Four cable chains follow four robot arms, side by side, along the back of a laboratory machine. They need a tray to lie and roll on.

Datum: the top of the left stand-off; x to the right, y rearward.
- Three M4 stand-offs at x = 0, 120 and 708, all at y = 0.
- Chain ends, 13 mm wide, are screwed down at x = 181, 266, 351 and 436, with y = -7, 7, 21 and 35. Each has two M3 screws, 6 mm either side along x.
- Side walls at x = -82 and 722; rear panel at y = 45.
- Near mid-length a lamp housing's lid lies 2.5 mm below the stand-offs' tops, and its screw heads 0.8 mm below them.
- Chains and cables weigh about 10 N; they must not slip off forward.
- 300 a year.

The long gap between stand-offs, 588 mm, decides the shape. A flat 2 mm strip, screwed to all three stand-offs, would sag about 2.5 mm under itself and the chains, on to the screw heads of the lamp housing. One upturned front edge, 18 mm high, cuts that to about 0.1 mm, and it also keeps the chains from sliding forward. The rear panel, 1 mm behind, does the same there, so a second bend is unnecessary.

The trough is laser-cut galvanised sheet with a single bend, 738 mm long and 62 mm wide. It ends 4 mm from the right wall.

Three 4.5 mm holes meet the stand-offs. The chain ends screw into eight M3 threads in the sheet itself. Two millimetres gives four turns of thread, enough for a light chain, and no nuts hang below to meet the lamp housing.

CAD program (CadQuery, mm):

```python
"""Cable trough, drawn about the machine's origin: the top of the left stand-off lies at (-320, 255, 800)."""

import cadquery as cq

SIDES = (-1, 1)
ARM_POSE = [(-35, 150, 0), (75, 150, 0), (185, 150, 0), (355, -20, -55)]  # arm x, head y, lift
ARM_FIRST = -347
ARM_PITCH = 85
ARM_TRAVEL = 450
TROUGH_X, TROUGH_Y, TROUGH_Z, TROUGH_T, TROUGH_POSTS = (-340, 398), (237, 299), 800, 2, [(-320, 255), (-200, 255), (388, 255)]
CHAIN_Y = 248
CHAIN_PITCH = 14
CHAIN_BRACKET_X = -17

CLEARANCE = {3: 3.4, 4: 4.5, 5: 5.5, 6: 6.6, 8: 9}

CHAIN_PLANES = [CHAIN_Y + k * CHAIN_PITCH for k in range(len(ARM_POSE))]
CHAIN_FOOT_AT = [(ARM_FIRST + k * ARM_PITCH + ARM_TRAVEL / 2 + CHAIN_BRACKET_X, y) for k, y in enumerate(CHAIN_PLANES)]
CHAIN_SCREWS = [(x + s * 6, y) for x, y in CHAIN_FOOT_AT for s in SIDES]
CHAIN_SCREW_D = 3
TROUGH_SCREW_D = 4

low = TROUGH_Z
front, back = TROUGH_Y
inner_r, outer_r = TROUGH_T, 2 * TROUGH_T

# Bent sheet
part = (
    cq.Workplane("YZ", origin=(TROUGH_X[0], 0, 0))
    .moveTo(front, low + 18)
    .lineTo(front, low + outer_r)
    .tangentArcPoint((front + outer_r, low), relative=False)
    .lineTo(back, low)
    .lineTo(back, low + TROUGH_T)
    .lineTo(front + TROUGH_T + inner_r, low + TROUGH_T)
    .tangentArcPoint((front + TROUGH_T, low + TROUGH_T + inner_r), relative=False)
    .lineTo(front + TROUGH_T, low + 18)
    .close()
    .extrude(TROUGH_X[1] - TROUGH_X[0])
)

# Clearance holes for the stand-off screws, and threads for the chain screws
result = (
    part.copyWorkplane(cq.Workplane("XY", origin=(0, 0, low + TROUGH_T)))
    .pushPoints(TROUGH_POSTS)
    .hole(CLEARANCE[TROUGH_SCREW_D])
    .pushPoints(CHAIN_SCREWS)
    .hole(CHAIN_SCREW_D)
)
```
